- Keeps a rubber track from walking off sideways when a tracked mower works across a 50 degree bank.
- The track's inner face runs 30 mm above the ground. It carries two rows of rubber horns, 18 mm high, with an 18 mm gap between the rows.
- The part hangs in that gap on two M10 cross bolts, 90 mm apart and 86 mm above the ground, clamped between spacers of 16 mm diameter.
- Track rollers stand about 118 mm before and behind its middle, axles 77 mm up. In the middle they are waisted to 44 mm diameter.
- Sideways load: 2.9 kN from the whole machine. One track's half, 1.5 kN, may land on one guide.
- Sliding contact with rubber, grit and water.
- 1200 a year.

Only the 18 mm gap between the horns is available, so this is a flat skid: 10 mm S235 plate, laser-cut, tumbled and powder coated. It leaves 4 mm on each side and touches only when the track is pushed over.

The lower edge sits 35 mm above the ground. That is 5 mm clear of the track's inner face, and it overlaps the 48 mm high horn tips by 13 mm. The ends sweep up 16 mm with large radii, so that a horn is led in rather than caught. At 160 mm long, the plate reaches into the rollers' waists.

A push of 1.5 kN acts about 37 mm below the spacers: 55 N m. If only the two 16 mm strips under the spacers carried it, the modulus would be 533 mm³ and the stress 103 MPa, so there is thickness to spare for wear. The outline is symmetrical, so a worn guide can be turned round.

CAD program (OpenSCAD, mm):

```openscad
// Track guide. A skid between the horns, which keeps the track on across a slope.
//
// The origin is midway between the bolts, 86 above the ground; x runs along the track, y up and z across it.

$fn = 96;
eps = 0.01;

SIDES = [1, -1];  // the two ends, along the track
CLEAR_10 = 11;  // holes for M10 screws
CARCASS = 14;
TREAD = 16;
GUIDE_Z = 86;
GUIDE_PITCH = 90;
GUIDE_T = 10;

low = TREAD + CARCASS + 5 - GUIDE_Z;
reach = GUIDE_PITCH / 2 + 24;

function unit(v) = v / norm(v);
function xy(p) = [p[0], p[1]];

// A whole outline from its half at +x.
function mirrored(half) = concat(
    half,
    [for (i = [len(half) - 1 : -1 : 0]) [-half[i][0], half[i][1], half[i][2]]]
);

// The centre of the arc that rounds the corner at p.
function arc_centre(before, p, after, radius) =
    let (
        a = unit(before - p),
        b = unit(after - p),
        half = acos(a * b) / 2
    )
    p + unit(a + b) * radius / sin(half);

// A convex outline through (x, y, corner radius).
module outline(points) {
    n = len(points);
    hull()
        for (i = [0 : n - 1])
            translate(arc_centre(
                xy(points[(i + n - 1) % n]),
                xy(points[i]),
                xy(points[(i + 1) % n]),
                points[i][2]
            ))
                circle(r = points[i][2]);
}

difference() {
    linear_extrude(GUIDE_T)
        outline(mirrored([
            [reach - 22, low, 25],
            [reach + 12, low + 16, 6],
            [reach, 20, 12]
        ]));

    for (s = SIDES)
        translate([s * GUIDE_PITCH / 2, 0, -eps])
            cylinder(d = CLEAR_10, h = GUIDE_T + 2 * eps);
}
```
